Under an octocopter's flat hub plate hangs a housing for two battery packs, each 43 × 135 × 21 mm and 265 g, which lie side by side, slide in from behind while the craft stands, and are held by a 25 mm strap. From the plate's centre and underside, there are M3 inserts at x ±52, y ±21 and 3 mm dowels standing out 4 mm at x ±52, y 0; the ground is 51 mm below, and 15 mm must stay free under everything. The housing also carries a compass (16 × 16 × 4 mm) well away from the packs' rear leads, a 12 mm buzzer and an arming button with an M7 bush, which reaches 10.5 mm from its shoulder to the end of its cap and can be pressed from outside, and it lets in cooling air at the front. Packs in a hard landing press with 16 N; build 60 a year.

Two packs side by side need 86 mm, and some swell with age. I make the trough 94 mm wide with 1.8 mm walls, which gives each 45.2 mm, and 27 mm deep with a 2 mm floor. That leaves 24 mm to the ground before the strap.

The rear is open for the packs. A 17 mm high wall stops them in front, and the strap passes through a slot ahead of it. Beyond, the trough narrows to a 56 mm nose, which keeps the compass far from the heavy leads. Low rims locate compass and buzzer, and a small bulkhead holds the button in one side window. The two windows let in the air.

It is printed in PETG, belly on the bed. The screw flanges grow out of the sides at 45°, so they need no support. The dowels bring it to within 0.3 mm of its place, and the four countersunk screws then centre it. A post in the nose takes the screw of a separate roof.

The model, in CadQuery:

```python
"""Bay. A trough under the hub, with compass, buzzer and safety button in its nose.

The nose points to -y; z = 0 is the hub plate's upper face, 4 mm above its underside.
"""

import cadquery as cq

PLAY = 0.3
LEAD_IN, HOLE_LEAD_IN = 0.5, 0.3
M3_CLEAR = 3.4
M3_SINK = 6.8
INSERT_D, INSERT_L, BOSS_D = 4, 4, 8
DOWEL_D = 3
DOWEL_L = 8
HUB_T = 4
LIP_T = 1.5
BAY_W, BAY_REAR, BAY_H = 94, 65, 27
NOSE_W, NOSE_Y, FLARE_Y, FLARE_R = 56, -119, -66, 110
WINDOW_Y, WINDOW_Z, WINDOW_L, WINDOW_H, WINDOW_R = -108, -19, 14, 16, 4
BAY_SEAM_H = 3
BAY_SEAM_DEPTH = 0.4
BAY_WALL, BAY_FLOOR, LID_T, LID_END, LID_LIP = 1.8, 2, 2, -64, 2
BAY_BOTTOM, LID_Z = -HUB_T - BAY_H, -HUB_T - LID_T
FLOOR_TOP = BAY_BOTTOM + BAY_FLOOR
BAY_SCREWS, FLANGE_W, FLANGE_EDGE, FLANGE_T = (104, 42), 10, 3, 4
LID_SCREW = (0, -79)  # on the nose's centre line
BULKHEAD_X, BULKHEAD_T, BULKHEAD_END, BULKHEAD_H = 22, 3.2, -101, 18
STOP_Y, STOP_T, STOP_H = -62, 2.4, 17
STRAP_W = 25
STRAP_SLOT_W = 3.5
COMPASS_SIZE, COMPASS_AT = (16, 16, 4), (0, -95)
BUZZER_D = 12
BUZZER_AT = (-18, WINDOW_Y)
BUTTON_THREAD = 7

DOWELS = [(side * BAY_SCREWS[0] / 2, 0) for side in (1, -1)]


def led_in_hole(diameter, depth):
    """A hole with a lead-in at its mouth, as a tool to cut with."""
    r = diameter / 2
    return (
        cq.Workplane("XZ")
        .polyline([(0, 0), (r + HOLE_LEAD_IN, 0), (r, -HOLE_LEAD_IN), (r, -depth), (0, -depth)])
        .close()
        .revolve(360, (0, 0), (0, 1))
    )


def bay_plan(z, inset=0):
    """The bay from above: a narrow nose that flares out to the packs' width."""
    plan = (
        cq.Workplane("XY", origin=(0, 0, z))
        .moveTo(NOSE_W / 2, NOSE_Y)
        .radiusArc((BAY_W / 2, FLARE_Y), FLARE_R)
        .lineTo(BAY_W / 2, BAY_REAR)
        .lineTo(-BAY_W / 2, BAY_REAR)
        .lineTo(-BAY_W / 2, FLARE_Y)
        .radiusArc((-NOSE_W / 2, NOSE_Y), FLARE_R)
        .close()
    )
    return plan.offset2D(-inset, "intersection") if inset else plan


side, inner = BAY_W / 2, BAY_W / 2 - BAY_WALL
part = bay_plan(BAY_BOTTOM).extrude(BAY_H).faces("<Z").edges().chamfer(LEAD_IN)

# it is open at the rear, where the packs slide in
opening = (
    cq.Workplane("XY", origin=(0, BAY_REAR, FLOOR_TOP))
    .rect(2 * inner, 4 * BAY_WALL)
    .extrude(BAY_H)
)
part = part.cut(bay_plan(FLOOR_TOP, BAY_WALL).extrude(BAY_H).union(opening))
part = (
    part.faces(">Y")
    .edges()
    .filter(lambda e: abs(e.Center().x) < inner + 0.1 and e.Center().z > FLOOR_TOP - 0.1)
    .chamfer(LEAD_IN)
)
part = part.cut(
    cq.Workplane("XY", origin=(0, LID_END + PLAY - BAY_W, LID_Z))
    .box(2 * BAY_W, BAY_W, LID_T, centered=(True, False, False))
)

# a fine seam runs along each side, just above the belly
part = part.cut(
    cq.Workplane("XZ", origin=(0, BAY_REAR, 0))
    .pushPoints([(x, BAY_BOTTOM + BAY_SEAM_H) for x in (side, -side)])
    .polygon(4, 2 * BAY_SEAM_DEPTH)
    .extrude(BAY_REAR - FLARE_Y)
)

# a low wall stops the packs, and their strap goes through the floor ahead of it
part = part.union(
    cq.Workplane("XY", origin=(0, STOP_Y - STOP_T, FLOOR_TOP))
    .box(2 * inner, STOP_T, STOP_H, centered=(True, False, False))
)
part = part.cut(
    cq.Workplane("XY", origin=(0, STOP_Y - STOP_T - STRAP_SLOT_W, BAY_BOTTOM))
    .box(STRAP_W + 1, STRAP_SLOT_W, BAY_FLOOR, centered=(True, False, False))
)

# rims for the buzzer and the compass
part = part.union(
    cq.Workplane("XY", origin=(*BUZZER_AT, FLOOR_TOP))
    .circle(BUZZER_D / 2 + PLAY + LIP_T)
    .circle(BUZZER_D / 2 + PLAY)
    .extrude(1)
)
part = part.union(
    cq.Workplane("XY", origin=(*COMPASS_AT, FLOOR_TOP))
    .rect(COMPASS_SIZE[0] + 2 * (PLAY + LIP_T), COMPASS_SIZE[1] + 2 * (PLAY + LIP_T))
    .rect(COMPASS_SIZE[0] + 2 * PLAY, COMPASS_SIZE[1] + 2 * PLAY)
    .extrude(1)
)

# a post for the lid's screw
part = part.union(
    cq.Workplane("XY", origin=(*LID_SCREW, FLOOR_TOP))
    .circle(BOSS_D / 2)
    .extrude(LID_Z - LID_LIP - FLOOR_TOP)
)
part = part.cut(led_in_hole(INSERT_D, INSERT_L + 2).translate((*LID_SCREW, LID_Z - LID_LIP)))

# a bulkhead holds the safety button's cap flush in the window at +x
part = part.union(
    cq.Workplane("XY", origin=(BULKHEAD_X - BULKHEAD_T, NOSE_Y + 1, FLOOR_TOP))
    .box(BULKHEAD_T, BULKHEAD_END - NOSE_Y - 1, BULKHEAD_H, centered=False)
)
part = part.cut(
    cq.Workplane("YZ", origin=(BULKHEAD_X, WINDOW_Y, WINDOW_Z))
    .circle(BUTTON_THREAD / 2 + PLAY)
    .extrude(-BULKHEAD_T)
)

# flanges under the hub, sloped below
edge = side + FLANGE_W
flange = (
    cq.Workplane("XZ")
    .polyline([
        (side, -HUB_T),
        (side, -HUB_T - FLANGE_EDGE - FLANGE_W),
        (edge, -HUB_T - FLANGE_EDGE),
        (edge, -HUB_T),
    ])
    .close()
    .extrude((BAY_SCREWS[1] + FLANGE_W) / 2, both=True)
)
part = part.union(flange).union(flange.mirror("YZ"))

below = cq.Workplane(cq.Plane((0, 0, -HUB_T - FLANGE_T), (1, 0, 0), (0, 0, -1)))
part = (
    part.copyWorkplane(below)
    .rarray(*BAY_SCREWS, 2, 2)
    .cskHole(M3_CLEAR, M3_SINK, 90, depth=FLANGE_T)
)
part = part.cut(below.rarray(*BAY_SCREWS, 2, 2).circle(M3_SINK / 2).extrude(FLANGE_W))
for x, y in DOWELS:
    part = part.cut(
        led_in_hole(DOWEL_D + 2 * PLAY, DOWEL_L - HUB_T + PLAY).translate((x, y, -HUB_T))
    )

# a window in each side of the nose lets in cooling air
window = (
    cq.Workplane("YZ", origin=(NOSE_W / 2 - BAY_WALL, WINDOW_Y, WINDOW_Z))
    .rect(WINDOW_L, WINDOW_H)
    .extrude(FLANGE_W)
    .edges("|X and >Y")
    .fillet(WINDOW_R)
)
part = part.cut(window).cut(window.mirror("YZ"))

result = part
```
